A paving clamp hangs from an excavator's quick coupler. The coupler hooks a shaft low in the clamp's frame, then drives two pins into this part to stop the frame swinging off.

- Lock holes: 32 mm, 130 mm apart, on one line; the pins enter square to the part.
- Neighbours: two upright side plates with inner faces 248.6 mm apart, centred on the holes. At this height their edges lie 45 mm in front of the hole line and 55 mm behind it. The part joins them for good and must not project past them.
- Load: 5.5 kN across the hole line, in the plane of the part, shared by both pins.
- Grit and rain; the pins go in and out daily.
- 150 a year.

The load is modest, but gritty pins wear the holes every day, so bearing area matters more than strength. In 15.9 mm plate each pin presses with 2,750 / (32 × 15.9) = 5.4 MPa.

The part is a plain rectangle of S355, laser-cut with both holes and welded between the side plates. Its length is the full 248.6 mm gap, so it also spaces the sides. It reaches 41 mm in front of the hole line and 51 mm behind. At mid-thickness that leaves 4 mm of side plate beyond each edge for a weld. The thinnest metal beside a hole is 41 − 16 = 25 mm. Nothing needs folding or machining.

The model, in CadQuery:

```python
"""Lock plate."""

import cadquery as cq

T13 = 12.7
T16 = 15.88
ADAPTER_W = 274
ADAPTER_INNER = ADAPTER_W - 2 * T13
LOCK_AT, LOCK_EDGES, LOCK_HOLE_D, LOCK_HOLE_X = (5, 500), (-36, 56), 32, 65  # stands across the frame; the coupler's pins enter it along z, away from the hook shaft

front, back = LOCK_EDGES
result = (
    cq.Workplane("XY")
    .center(0, (front + back) / 2 - LOCK_AT[0])
    .rect(ADAPTER_INNER, back - front)
    .extrude(T16 / 2, both=True)
    .cut(
        cq.Workplane("XY")
        .pushPoints([(-LOCK_HOLE_X, 0), (LOCK_HOLE_X, 0)])
        .circle(LOCK_HOLE_D / 2)
        .extrude(T16, both=True)
    )
)
```
